- Protects the glass barrel of a bottle-top dispenser and is the mast on which its handle slides.
- Heights count from the valve block's Ø30 shoulder. An M20 × 1.5 neck rises 7 mm from it. The shoulder falls outward by 0.07 mm per mm (4°), so heights are taken at the neck's foot.
- The barrel is Ø9 and ends 99.7 mm up.
- A stop ring with an M16 × 1.5 thread, 7.5 mm long, must seat on the jacket 101.2 mm up. That height sets the squeeze of an O-ring that holds the glass down with about 145 N. The O-ring presses on a pad, whose Ø9 stem reaches the glass through the jacket's mouth and whose Ø12.8 flange begins 101.9 mm up.
- The handle has a Ø16.3 guide hole, which travels from 10.7 to 73.8 mm up.
- Two housing covers close round the jacket with a Ø24.2 hole, top face 8.5 mm up. The jacket keeps them from lifting.
- A 20 N knock on the raised handle bends the jacket with about 3.6 N·m, 10 mm up.
- Reagent splashes; 121 °C autoclave.
- 20,000 a year.

Side loads must reach the block without passing through the glass. The jacket is therefore a stiff tube that screws on the neck and seats on the shoulder with a flange up to Ø29.4, so the thread only pulls and the flange takes the bending. Six flats on it, 26 mm across, take a spanner.

I mould it in PP-GF30. Above the hub it is Ø16 outside and about Ø11.2 inside, a section modulus of 307 mm³, so 3.6 N·m gives 12 MPa.

The jacket is strong enough, but not stiff enough to spare the glass altogether. With a modulus of about 6 GPa, the knock would bend its top by about 0.8 mm, and the barrel has only about 0.15 mm of play there, so the glass is pushed along and takes a share of the load. Before the mould is ordered, knock an assembled pump with 20 N, handle raised, and check the barrel for cracks and its foot for leaks.

The outside is straight because the handle slides on it with 0.15 mm a side; two mould slides form it, so it needs no draft lengthwise. The bore narrows upward to Ø9.3, which lets the core out and steadies the barrel's mouth.

The top face stands 1.5 mm above the glass and is the stop ring's seat. The hub is Ø24, with 2 mm of wall round the M20 thread. A Ø25 lip above it overlaps the covers' hole by 0.4 mm a side.

CAD program (FreeCAD, mm):

```python
"""Jacket. Its hub seats on the block's shoulder, which takes side loads off the neck and most of them off the glass.

z = 0 lies 58.3 mm below the shoulder, measured at the neck's foot.
"""

import math

import FreeCAD as App
import Part
from FreeCAD import Vector

FALL = 0.07  # of shoulders that are moulded sideways
NECK_D = 20
NECK_FROM = 58.3
NECK_TOP = 65.3
RIB_HEAD = 15
COVER_TOP = 66.8
CYLINDER_D = 9
CYLINDER_Z = 51
CYLINDER_L = 107
CYLINDER_TOP = CYLINDER_Z + CYLINDER_L
JACKET_D, HUB_D, FOOT_D, FOOT_TOP = 16, 24, 25, 68
JACKET_TOP, JACKET_AF = CYLINDER_TOP + 1.5, 26


def turned(*corners):
    """A solid round z from (radius, z) corners."""
    points = [Vector(r, 0, z) for r, z in corners]
    outline = Part.Face(Part.makePolygon(points + points[:1]))
    return outline.revolve(Vector(0, 0, 0), Vector(0, 0, 1), 360)


def shoulder(r):
    """A corner on the face where the jacket seats on the block."""
    return r, NECK_FROM - (r - NECK_D / 2) * FALL


neck, hub, flange, roof = NECK_D / 2, HUB_D / 2, RIB_HEAD - 0.3, NECK_TOP + 0.3
jacket = turned(shoulder(neck + 0.3), shoulder(flange), (flange, NECK_FROM + 2), (hub, NECK_FROM + 2.4), (hub, COVER_TOP), (FOOT_D / 2, COVER_TOP),
                (FOOT_D / 2, FOOT_TOP - 0.2), (JACKET_D / 2, FOOT_TOP), (JACKET_D / 2, JACKET_TOP), (CYLINDER_D / 2 + 0.15, JACKET_TOP), (5.6, roof),
                (neck, roof), (neck, NECK_FROM + 1))

# spanner flats
corner_r = JACKET_AF / 2 / math.cos(math.radians(30))
angles = [math.radians(30 + 60 * i) for i in range(6)]
points = [Vector(corner_r * math.cos(a), corner_r * math.sin(a), 0) for a in angles]
hexagon = Part.Face(Part.makePolygon(points + points[:1]))
jacket = jacket.common(hexagon.extrude(Vector(0, 0, JACKET_TOP)))

result = jacket
Part.show(result)
```
